This is the housing of a right-angle vacuum valve, clamped into the line by its two ports. Heights are from the lower port's face, on the vertical axis.

- Ports: KF25, ISO 2861. One faces down at 0; the other's axis is at 50, its face 50 mm from the vertical axis.
- At 37, a flat seat facing up for an O-ring of 23 mm mean diameter and 1.5 mm cord. The 28 mm poppet above it lifts 4 mm.
- From above comes an insert. Its flange, 42.9 mm across, rests at 76 and ends at 80. Below the flange a 36.8 mm spigot reaches down to 74.1, with a 37 x 1.5 O-ring round it, to be squeezed 20 to 25%.
- Four M4 screws on a 38 mm square reach 8.7 mm below 80 and pull 1,000 N each.
- Vacuum inside to 1 × 10⁻⁶ Pa, air outside.
- Width at most 55 mm, mass at most 0.3 kg.
- 3,000 a year.

The mass limit settles the metal: about 80 cm³ weighs 0.21 kg in aluminium 6063-T6 and 0.63 kg in stainless steel. At 3,000 a year a hollow extrusion pays. Its front rib holds the side port and is milled down to a boss; ports and chamber are then turned.

The block is 48 mm square, with the screws in its corners, outside the 43 mm counterbore. Below the chamfered top edge, the wall beside the counterbore is 2.3 mm at its thinnest. Threads are 10.5 mm deep, so the screws cannot bottom.

The chamber is 37 mm across, which passes the spigot and leaves 4.5 mm round the poppet for gas. Its floor is the seat. The 24 mm lower bore narrows at 45° to 21.5 mm, just inside the ring's contact.

The static ring lies in a step 41.2 mm across and 1.15 mm deep, which squeezes it 23%. The step is open to the chamber, so it is easy to turn; the spigot closes it.

The necks are 30 mm across, 2 mm over the standard's tube, so clamps need a trial fit.

The part in build123d (millimetres):

```python
"""Body."""

from math import radians, tan
from build123d import *

KF_D, KF_RIM, KF_TAPER = 40, 3, 15
KF_RECESS_D, KF_RECESS_H = 26.2, 2.5
PORT_REACH, PORT_D = 50, 24  # from the crossing of the axes to each face; bore
NECK_D, NECK_FILLET = 30, 1.2  # a thick neck: the standard's tube is 28
EDGE = 0.3  # broken edges
BODY_W, CORNER, TOP_EDGE = 48, 3, 0.4
BLOCK_Z, BODY_Z = 29, 80  # underside and top of the square block
BLOCK_CONE_D = 58  # the block's corners are bevelled on a 45 degree cone from here
PANEL_W, PANEL_STEP = 33, 0.2  # sunk on three sides, proud where the port's rib is cut off
CHAMBER_D, SEAT_Z = 37, 37
SEAT_D, SEAT_LAND = 21.5, 1  # the bottom bore narrows at 45 degrees to the seat
FLANGE_D, FLANGE_T = 43, 4  # counterbore for the insert's flange
SCREW_PITCH = 38
SCREW_D = 4
TAP_DEPTH = 10.5
TAP_DRILL_D = 3.3
TAP_DRILL_DEPTH = 13
BODY_RING = (37, 1.5)
GLAND_W, GLAND_H = 2.1, 1.15  # static grooves, 23% squeeze
HALF = BODY_W / 2
FRONT_Y = -HALF - PANEL_STEP
TAPER_Z = SEAT_Z - SEAT_LAND - (PORT_D - SEAT_D) / 2
LEDGE_Z = BODY_Z - FLANGE_T
KF_BACK = KF_RIM + (KF_D - NECK_D) / 2 * tan(radians(KF_TAPER))
SIDE_PORT = Plane((0, -PORT_REACH, PORT_REACH), x_dir=(1, 0, 0), z_dir=(0, 1, 0))
SCREW_PLACES = [(x * SCREW_PITCH / 2, y * SCREW_PITCH / 2) for x, y in ((-1, -1), (1, -1), (1, 1), (-1, 1))]


def section(points):
    """Half section of a round piece, from (diameter, height) points; a third number rounds that corner."""
    with BuildSketch(Plane.XZ) as sketch:
        Polygon(*[(d / 2, z) for d, z, *_ in points], align=None)
        for d, z, radius in [point for point in points if len(point) == 3]:
            fillet(sketch.vertices().sort_by_distance((d / 2, z))[0], radius)
    return sketch.sketch.face()


def square_outline(front):
    """The square section of the body, anticlockwise; front lists the points between its front corners."""
    side = [(HALF, -HALF + CORNER), (HALF, -PANEL_W / 2), (HALF - PANEL_STEP, -PANEL_W / 2 + PANEL_STEP),
            (HALF - PANEL_STEP, PANEL_W / 2 - PANEL_STEP), (HALF, PANEL_W / 2), (HALF, HALF - CORNER)]
    return [(-HALF + CORNER, -HALF), *front, (HALF - CORNER, -HALF), *side, *[(-y, x) for x, y in side], *[(-x, -y) for x, y in side]]


BLOCK_OUTLINE = square_outline([(-PANEL_W / 2, -HALF), (-PANEL_W / 2, FRONT_Y), (PANEL_W / 2, FRONT_Y), (PANEL_W / 2, -HALF)])


def kf_port(length, depth):
    """A KF25 flange on its neck, and the bore through it, with the sealing face on z = 0."""
    with BuildPart() as stub:
        with BuildSketch(Plane.XZ) as sketch:
            Polygon((0, 0), (KF_D / 2 - EDGE, 0), (KF_D / 2, EDGE), (KF_D / 2, KF_RIM), (NECK_D / 2, KF_BACK), (NECK_D / 2, length),
                    (PANEL_W / 2 - 0.1, length), (PANEL_W / 2 - 0.1, length + 1), (0, length + 1), align=None)
            fillet([v for v in sketch.vertices() if abs(v.X - NECK_D / 2) < 0.01], NECK_FILLET)
        revolve(axis=Axis.Z)
    with BuildPart() as bore:
        revolve(section([(0, 0), (KF_RECESS_D + 2 * EDGE, 0), (KF_RECESS_D, EDGE), (KF_RECESS_D, KF_RECESS_H),
                         (PORT_D, KF_RECESS_H), (PORT_D, depth), (0, depth)]), Axis.Z)
    return stub.part, bore.part


bottom_stub, bottom_bore = kf_port(BLOCK_Z, TAPER_Z)
side_stub, side_bore = kf_port(PORT_REACH + FRONT_Y, PORT_REACH)
gland_d = BODY_RING[0] + 2 * GLAND_W
with BuildPart() as body:
    with BuildSketch(Plane.XY.offset(BLOCK_Z)):
        Polygon(*BLOCK_OUTLINE, align=None)
    extrude(amount=BODY_Z - BLOCK_Z)
    chamfer(body.edges().group_by(Axis.Z)[-1], TOP_EDGE)
    revolve(section([(BLOCK_CONE_D, BLOCK_Z), (BLOCK_CONE_D + 10, BLOCK_Z), (BLOCK_CONE_D + 10, BLOCK_Z + 5)]), Axis.Z, mode=Mode.SUBTRACT)
    add([bottom_stub, SIDE_PORT * side_stub])
    add([bottom_bore, SIDE_PORT * side_bore], mode=Mode.SUBTRACT)
    # Throat, chamber with the seat as its floor, O-ring step and counterbore
    revolve(section([(0, TAPER_Z), (PORT_D, TAPER_Z), (SEAT_D, SEAT_Z - SEAT_LAND), (SEAT_D, SEAT_Z), (CHAMBER_D, SEAT_Z),
                     (CHAMBER_D, LEDGE_Z - GLAND_H), (gland_d, LEDGE_Z - GLAND_H), (gland_d, LEDGE_Z),
                     (FLANGE_D, LEDGE_Z), (FLANGE_D, BODY_Z), (0, BODY_Z)]), Axis.Z, mode=Mode.SUBTRACT)
    with Locations(*[(x, y, BODY_Z) for x, y in SCREW_PLACES]):
        Hole(SCREW_D / 2, TAP_DEPTH)
        Hole(TAP_DRILL_D / 2, TAP_DRILL_DEPTH)

result = body.part
```
